This is the upper flange of a welded box beam that carries the carriage of a stone polisher. Sizes are in mm from the beam's middle, x along it, y to the rear.

- The beam fits between two end trucks 4010 apart.
- Below: two 8 mm webs with outer faces at y ±150, and a stiffening band out to y -170 at the front.
- Above: two guideways 40 wide at y -150 and 100, with M8 screws every 550 out to x ±1925. They need straight seats, true to each other.
- Above, at the rear: a rack from y 165 to 195, with M6 screws at y 176, every 500 from x -1297 to 1203.
- Below, at the rear: a 3240 long roller track from y 155 to 195, with M6 screws at y 166, every 440 out to x ±1540. Each roller pushes up with at most 1.6 kN at y 186.
- The carriage weighs 4.5 kN. Wet surroundings.
- The shop cannot mill 4 m. Yearly need: 60.

A 4010 x 365 plate of 15 mm S235, laser cut and drilled, does all of this in one piece. At the front it ends flush with the band at y -170. At the rear it runs 45 mm past the web, to y 195, and this overhang holds the rack on top and the roller track underneath.

The overhang is the part that bends. A roller's 1.6 kN acts 36 mm from the web; spread over 72 mm of length, this gives 23 MPa. The thickness also gives the M8 and M6 screws a full thread without nuts inside the closed box.

Welding will distort the plate, and no mill takes it. So the seats are only 44 mm wide, or 42 where they run out over the front or rear edge, and 0.5 deep, which can be ground after the beam is straightened: two on top along the full length, and one of 3252 mm under the overhang. The overhang's edges are bevelled 0.5, though the seat underneath takes the lower bevel away along its length, where the roller track covers the edge; the front edges are covered by neighbours.

CAD program (FreeCAD, mm):

```python
"""Beam top."""

import FreeCAD as App
import Part
from FreeCAD import Vector

EDGE_BREAK = 0.5  # cut edges that a hand meets are bevelled before painting


def row(pitch, count):
    """Evenly spaced places about zero."""
    return [(k - (count - 1) / 2) * pitch for k in range(count)]


def grid(xs, ys):
    return [(x, y) for x in xs for y in ys]


RAIL_X = 2090
RACK_H = 30
TRUCK_W = 170
BEAM_L = 2 * RAIL_X - TRUCK_W
BEAM_W = 300
FLANGE_T = 15
BAND_T = 20
OVERHANG = 45
WEB_Y = BEAM_W / 2
EDGE_Y, REAR_Y = WEB_Y + BAND_T, WEB_Y + OVERHANG
GUIDE_W = 40
GUIDE_X = row(550, 8)
SEAT_W, SEAT_DEPTH = GUIDE_W + 4, 0.5
GUIDE_Y = (GUIDE_W / 2 - EDGE_Y, 100)
STRIP_W = 40
STRIP_L = 3240
STRIP_X = row(440, 8)
STRIP_OFF = 9
STRIP_Y = (STRIP_W / 2 + 2 - EDGE_Y, REAR_Y - STRIP_W / 2)
BEAM_RACK_X, BEAM_RACK_BACK = row(500, 6), 11
DRIVE_X = -47


def drill(d, points):
    """Plain holes through the flange."""
    return [Part.makeCylinder(d / 2, FLANGE_T, Vector(x, y, 0)) for x, y in points]


def block(xs, ys, zs):
    """A box between two values on each axis."""
    return Part.makeBox(xs[1] - xs[0], ys[1] - ys[0], zs[1] - zs[0], Vector(xs[0], ys[0], zs[0]))


def about(size):
    return -size / 2, size / 2


GUIDE_SEATS = [(about(BEAM_L), (y - SEAT_W / 2, y + SEAT_W / 2), (FLANGE_T - SEAT_DEPTH, FLANGE_T)) for y in GUIDE_Y]
STRIP_SEATS = [(about(STRIP_L + 12), (y - SEAT_W / 2, y + SEAT_W / 2), (0, SEAT_DEPTH)) for y in STRIP_Y]

flange = block(about(BEAM_L), (-EDGE_Y, REAR_Y), (0, FLANGE_T))
rear_edges = [e for e in flange.Edges if e.CenterOfMass.y > REAR_Y - 0.01 and e.Length > BEAM_L - 0.01]
flange = flange.makeChamfer(EDGE_BREAK, rear_edges)  # the overhang; band and guideway cover the front edges

for seat in (*GUIDE_SEATS, STRIP_SEATS[1]):
    flange = flange.cut(block(*seat))

holes = drill(8, grid(GUIDE_X, GUIDE_Y))
holes += drill(6, [(x, STRIP_Y[1] - STRIP_OFF) for x in STRIP_X])
holes += drill(6, [(DRIVE_X + x, REAR_Y - RACK_H + BEAM_RACK_BACK) for x in BEAM_RACK_X])

result = flange.cut(holes).removeSplitter()
Part.show(result)
```
